- Joins the motor of a vacuum pump to its pump stand, and carries both on the base. 4,000 a year, indoors.
- Datum: shaft axis at the motor's face; x across, y up, z toward the stand.
- Motor: 50 mm spigot, four M5 at (±23, ±23), screwed from the stand's side. A 30 mm coupling turns inside.
- Stand, at z = 36: M5 screws at (±46.5, 67.5), (±46.5, -40.5) and (±41, 40); 5 mm dowels at (±44, -20), which must stay in this part.
- Base: surface at y = -68, M6 screws from below at x = ±47, z = 15.5.
- Lifting handle: rests on the top at y = 76. Two straps, 13.5 x 5 mm, at x = ±41.5, z = 18, hang 76 mm below the top, slide up 40 mm and need guiding at two heights. M5 stop screws enter from both sides, x = ±55, at y = 69.
- Loads: 120 N lift through the stop screws; 0.5 N m motor torque.

This part holds two machines in line and sees no vacuum, so porosity does no harm and I die-cast it in A380. It is a hollow frame with walls of about 3.5 mm around a square drum. The drum is about 61 mm inside, because the heads of the motor screws reach 27 mm to each side of the axis and need a key from the front.

The motor sits on a 4.5 mm web with a bored 50 mm seat. At the other end, cored bosses give the M5 screws 10 mm of thread. The dowel holes are reamed to 4.99 mm, so the pins stay here when the stand comes off.

Two legs run the full 36 mm depth and take M6 threads 14 mm deep. The top has 14.1 x 6 mm slots for the straps; ribs 32 mm lower bear on their outer faces, so a handle lifted by one end doesn't jam. The faces carry 0.5 mm of stock or more for milling.

The model, in build123d:

```python
"""Motor flange."""

import math
from collections import namedtuple
from functools import cache
from build123d import *

Holes = namedtuple("Holes", "places d depth end pitch", defaults=("point", 0))  # end: point, flat, bore, ream, seat, tap or lead
UP, DOWN = (Align.CENTER, Align.CENTER, Align.MIN), (Align.CENTER, Align.CENTER, Align.MAX)
POINT = math.tan(math.radians(31))  # depth of a 118 degree drill point for each mm of radius
LEAD, LEAD_SLOPE = 0.4, math.tan(math.radians(30))  # lead-in of a bore that takes a seal
CENTRE = [(0, 0)]


def pairs(*places):
    return [(side * x, y) for x, y in places for side in (-1, 1)]


AXIS = 77  # shaft over the floor
HALF = 55
TOP = 76
CORNERS = pairs((46.5, 67.5), (46.5, -40.5))  # corner screws, through the stand
STAND_T = 24
FLANGE_T = 36
STAND_X = -STAND_T / 2
MOTOR_X = STAND_X - FLANGE_T
FOOT_H, BASE_T = 5, 4
LEG_Y, LEG_W, LEG_X = 47, 10, -32.5
SOLE = FOOT_H + BASE_T - AXIS
HANDLE_X = -30
STRAP_Y = 41.5
STRAP_W = 13.5
STRAP_T = 5
STOP_DROP = 7
FLANGE_LOW, FLANGE_WALL, WEB, SKIN = -51, 3.5, 4.5, 0.5  # SKIN: machining stock on die castings
DRUM = 61  # coupling room
SPIGOT, MOTOR_BOLTS = 50, pairs((23, 23), (23, -23))  # IEC 56 B14 face, bolt circle 65
PINS = pairs((44, -20))  # dowels between flange and stand
STAND_SCREWS = pairs((41, 40))  # hold the stand to the flange while the corner screws are out
TIGHT = 4.99
PIN_DEPTH = 6.5
BOSS_L, STRAP_PLAY = 10, 0.6
STRAP_HOLES, GUIDE_DROP = pairs((STRAP_Y + 0.3, 0)), 32  # a strap bears inward at the top and outward on its guide, so that it runs when lifted by one end
HANDLE_Z = HANDLE_X - MOTOR_X
FLANGE_FRONT, FLANGE_BACK = Plane.XY.offset(FLANGE_T), Plane((0, 0, 0), (-1, 0, 0), (0, 0, -1))
FLANGE_TOP, FLANGE_SOLE = Plane((0, TOP, HANDLE_Z), (1, 0, 0), (0, 1, 0)), Plane((0, SOLE, LEG_X - MOTOR_X), (1, 0, 0), (0, -1, 0))
FLANGE_SIDES = [Plane((side * HALF, TOP - STOP_DROP, HANDLE_Z), (0, 1, 0), (side, 0, 0)) for side in (-1, 1)]
FLANGE_HOLES = [Holes([*CORNERS, *STAND_SCREWS], 5, BOSS_L + 2, "tap", 0.8), Holes(PINS, TIGHT, PIN_DEPTH, "ream")]
MOTOR_HOLES = Holes(MOTOR_BOLTS, 5.5, WEB + 2)
LEG_HOLES = Holes(pairs((LEG_Y, 0)), 6, 14, "tap", 1)
STOP_HOLE = Holes(CENTRE, 5, 8.5, "tap", 0.8)


def steps(hole, through):
    """The diameters and depths that make up a hole, in the order in which they are cut."""
    depth = through + 2 + 2 * hole.pitch if hole.depth is None else hole.depth
    if hole.end == "tap":
        return [("point", hole.d - hole.pitch, depth + 3 * hole.pitch), ("tap", hole.d, depth)]
    if hole.end == "ream":
        return [("point", round(hole.d - (0.2 if hole.d <= 13 else 0.5), 1), depth + 1), ("ream", hole.d, depth)]
    if hole.end == "seat":
        return [("flat", hole.d - 0.2, depth + 1), ("ream", hole.d, depth)]
    if hole.end == "bore":
        return [("flat", hole.d - 0.5, depth), ("bore", hole.d, depth)]
    return [(hole.end, hole.d, depth)]


def sink(face, *holes, through=0):
    """Sinks holes into a face of the piece that is being built."""
    for hole in holes:
        for end, d, depth in steps(hole, through):
            with Locations(face), Locations(*hole.places):
                if end != "lead":
                    Cylinder(d / 2, depth, align=DOWN, mode=Mode.SUBTRACT)
                with Locations((0, 0, -depth)):
                    if end == "point":
                        Cone(0, d / 2, d / 2 * POINT, align=DOWN, mode=Mode.SUBTRACT)
                    if end == "lead":
                        Cone(d / 2 - LEAD, d / 2 + 3 * LEAD, 4 * LEAD / LEAD_SLOPE, mode=Mode.SUBTRACT)


def edges_at(piece, z):
    return piece.edges().filter_by_position(Axis.Z, z - 0.01, z + 0.01)


def leg_cores():
    with BuildPart() as cores:
        with Locations(FLANGE_SOLE.offset(2 * SKIN)), Locations(*pairs((LEG_Y, 4))), GridLocations(0, 8, 1, 4):
            Cone(1.8, 2.35, 17, align=DOWN)
    return cores.part


@cache
def flange_casting():
    """A frame with its web toward the stand and a drum that carries the motor."""
    half, top, inner = HALF + 2 * SKIN, TOP + 2 * SKIN, HALF - FLANGE_WALL
    with BuildPart() as flange:
        with BuildSketch(Plane.XY.offset(-SKIN)) as outline:
            with Locations((0, FLANGE_LOW)):
                Rectangle(2 * half, top - FLANGE_LOW, align=(Align.CENTER, Align.MIN))
            with Locations(*pairs((LEG_Y, SOLE - 2 * SKIN))):
                Rectangle(LEG_W + 2 * SKIN, 20, align=(Align.CENTER, Align.MIN))
            fillet(outline.vertices(), 1)
        extrude(amount=FLANGE_T + 2 * SKIN, taper=0.8)
        with BuildSketch(Plane.XY.offset(-SKIN)):  # the hollow round the drum
            with Locations((0, (TOP + FLANGE_LOW) / 2)):
                RectangleRounded(2 * inner, TOP - FLANGE_LOW - 2 * FLANGE_WALL, 3)
        extrude(amount=FLANGE_T - WEB + SKIN, taper=1.1, mode=Mode.SUBTRACT)
        with BuildSketch(Plane.XY.offset(-SKIN)):
            RectangleRounded(DRUM + 2 * FLANGE_WALL - 1, DRUM + 2 * FLANGE_WALL - 1, 10)
        extrude(amount=FLANGE_T - 1, taper=-1.1)
        fillet(edges_at(flange, FLANGE_T - WEB), 1.2)
        with BuildSketch(Plane.XY.offset(FLANGE_T - BOSS_L)):  # screw and dowel bosses
            with Locations(*CORNERS, *STAND_SCREWS, *PINS):
                Circle(5.5)
        extrude(amount=BOSS_L - 1, taper=-3)
        with BuildSketch(Plane.XY.offset(HANDLE_Z - 6)):  # pads for the handle's stop screws, and guides for its straps
            with Locations(*pairs((inner - 0.5, TOP - STOP_DROP))):
                RectangleRounded(5, 10, 1)
            with Locations(*pairs((inner - 2.5, TOP - GUIDE_DROP))):
                RectangleRounded(9, FLANGE_WALL, 1)
        extrude(amount=FLANGE_T - HANDLE_Z + 4, taper=-1.5)
        with BuildSketch(Plane.XY.offset(FLANGE_T + SKIN)):
            RectangleRounded(DRUM + 1, DRUM + 1, 7.5)
        extrude(amount=WEB - FLANGE_T - SKIN, taper=1.1, mode=Mode.SUBTRACT)
        fillet(edges_at(flange, WEB), 1.2)
        with Locations((0, 0, -SKIN)):
            Cone(SPIGOT / 2 - 0.8, SPIGOT / 2 - 0.4, WEB + SKIN, align=UP, mode=Mode.SUBTRACT)
        with Locations(FLANGE_FRONT.offset(SKIN)), Locations(*CORNERS, *STAND_SCREWS, *PINS):  # cored leads of the holes
            Cone(1.5, 1.95, BOSS_L - 1, align=DOWN, mode=Mode.SUBTRACT)
        add(leg_cores(), mode=Mode.SUBTRACT)
    return flange.part


def strap_hole():
    with BuildSketch() as hole:
        RectangleRounded(STRAP_T + 1, STRAP_W + STRAP_PLAY, 1.6)
    return hole.sketch


with BuildPart() as flange:
    add(flange_casting())
    with Locations((0, (TOP + SOLE) / 2)):  # milled on six sides
        Box(2 * HALF, TOP - SOLE, FLANGE_T, align=UP, mode=Mode.INTERSECT)
    Cylinder(SPIGOT / 2, WEB, align=UP, mode=Mode.SUBTRACT)
    sink(FLANGE_FRONT, *FLANGE_HOLES)
    sink(FLANGE_BACK, MOTOR_HOLES)
    sink(FLANGE_SOLE, LEG_HOLES)
    for side in FLANGE_SIDES:
        sink(side, STOP_HOLE)
    with BuildSketch(FLANGE_TOP):
        with Locations(*STRAP_HOLES):
            add(strap_hole())
    extrude(amount=-FLANGE_WALL - 2, mode=Mode.SUBTRACT)

result = flange.part
```
